A robot's upper arm is a frame of two equal side plates. One carries the elbow motor; through the other passes the motor's 75.2 mm rear cap. One design must do both, 200 a year.

Measured from the elbow's axis, along the arm and across it:
- Motor: 76 mm body, eight M3 screws on an 84 mm circle, the first 22.5° off the arm's line.
- Shoulder hub: the plate's end stands in a groove whose floor is at 263 mm. M4 screws come through it at ±41 mm across.
- Two webs join the plates: M4 screws at 32, 72 and 112 mm along, ±42 mm across.
- Covers: M3 screws into the outer face at 56, 128 and 230 mm, ±36 mm.
- Cable: the motor's, 4.5 mm thick, slants through the cap's plate on the centre line, 102 to 111 mm along.
- Elbow torque up to 120 Nm. The shoulder hub twists the arm about its length with up to 120 Nm too.
- The cover leaves 55 mm to each side of the centre line, and as much beyond the elbow.

The interfaces spread a flat plate 94 mm wide and 310 mm long, rounded at the elbow. I make it 8 mm thick: an M4 thread in the end edge then keeps 2 mm on each side, and the M3 threads are well over two diameters deep.

The bore is 76.05 mm. It centres the motor in one plate, and in the other clears its cap by 0.4 mm all round.

Bending at the elbow is easy. Even if one plate took the whole 120 Nm, the section through the lower window and two web screws' holes has a modulus of about 6300 mm³, so the stress is 19 MPa. So two large windows, 88 x 58 and 97 x 60 mm, take out the middle and leave rails 17 to 18 mm wide, which hold the webs' and covers' screws. The cable passes through the lower one.

Twist is the harder load. Beyond the webs it pushes the two plates opposite ways: 120 Nm over the 42 mm between their middles is 2860 N in each plate, or 1430 N in each rail. Along the upper window's 97 mm that bends a rail with 1430 x 97 / 2 = 69 000 Nmm. Its modulus is 8 x 17² / 6 = 385 mm³, so the stress is about 180 MPa, and 6061-T6 yields at 240. That holds with a margin of 1.3, so the upper window must not grow.

6061 plate, milled in two set-ups. The end threads are 10 mm deep, since they carry the arm. Anodised.

CAD program (FreeCAD, mm):

```python
"""Upper arm plate."""

import math
import FreeCAD as App
import Part
from FreeCAD import Vector

X, Z = Vector(1, 0, 0), Vector(0, 0, 1)
PITCH = {2: 0.4, 2.5: 0.45, 3: 0.5, 4: 0.7, 5: 0.8, 6: 1.0, 8: 1.25, 12: 1.75}
CLEAR = {2.5: 2.9, 3: 3.4, 4: 4.5, 5: 5.5, 6: 6.6, 8: 9.0}
LEAD_IN = 0.5
GROOVE = 2
WEB_SCREWS, WEB_INSET = (32, 72, 112), 5  # the webs that close a pair of plates to a box
MEDIUM = dict(mount_pcd=84, m=3, n=8, body=76)
TWIST_Z = -69
ELBOW_Z = -340
HUB_T = 10
PLATE_T = 8
UPPER_SCREW = 41
UPPER_PLATE_W, UPPER_COVER_SCREWS = 47, [(x, s * 36) for x in (230, 128, 56) for s in (1, -1)]


def both(half):
    return -half, half


def holes(points, way, d, depth):
    """Cylinders that start at the points and run along way."""
    return [Part.makeCylinder(d / 2, depth, Vector(*p), way) for p in points]


def tapped(points, way, m, depth):
    """Blind threads; the tap drill runs three pitches further."""
    return holes(points, way, m, depth) + holes(points, way, round(m - PITCH[m], 2), depth + 3 * PITCH[m])


def piloted(point, way, d, depth):
    """A locating bore with its lead-in."""
    return holes([point], way, d, depth) + [Part.makeCone(d / 2 + LEAD_IN, d / 2, LEAD_IN, Vector(*point), way)]


def circle_of(pcd, n, z=0.0, start=None):
    """A bolt circle; unless start says otherwise it straddles the x axis."""
    first = 180 / n if start is None else start
    return [(pcd / 2 * math.cos(math.radians(first + k * 360 / n)), pcd / 2 * math.sin(math.radians(first + k * 360 / n)), z) for k in range(n)]


def block(u, v, span):
    return Part.makeBox(u[1] - u[0], v[1] - v[0], span[1] - span[0], Vector(u[0], v[0], span[0]))


def upright(shape):
    """The edges parallel to z."""
    return [e for e in shape.Edges if e.BoundBox.XLength < 0.01 and e.BoundBox.YLength < 0.01]


def window(u, v, r, span):
    opening = block(u, v, span)
    return opening.makeFillet(r, upright(opening))


def mount_holes(a, t):
    """Bore and threads of a plate that carries an actuator; its face lies on z = 0."""
    return piloted((0, 0, 0), -Z, a["body"] + 0.05, t) + holes(circle_of(a["mount_pcd"], a["n"]), -Z, a["m"], t)


def web_screws(half, z=0):
    return [(x, y, z) for x in WEB_SCREWS for y in both(half - WEB_INSET)]


end = TWIST_Z - HUB_T + GROOVE - ELBOW_Z
plate = block((-UPPER_PLATE_W, end), both(UPPER_PLATE_W), (-PLATE_T, 0))
plate = plate.makeFillet(UPPER_PLATE_W - 1, [e for e in upright(plate) if e.CenterOfMass.x < 0])

cuts = mount_holes(MEDIUM, PLATE_T)
cuts.append(window((52, 140), both(29), 14, (-PLATE_T, 0)))
cuts.append(window((152, end - 14), both(30), 14, (-PLATE_T, 0)))
cuts += holes(web_screws(UPPER_PLATE_W), -Z, CLEAR[4], PLATE_T)
cuts += holes([(x, y, 0) for x, y in UPPER_COVER_SCREWS], -Z, 3, PLATE_T)
cuts += tapped([(end, y, -PLATE_T / 2) for y in both(UPPER_SCREW)], -X, 4, 10)
for tool in cuts:
    plate = plate.cut(tool)

result = plate.removeSplitter()
Part.show(result)
```
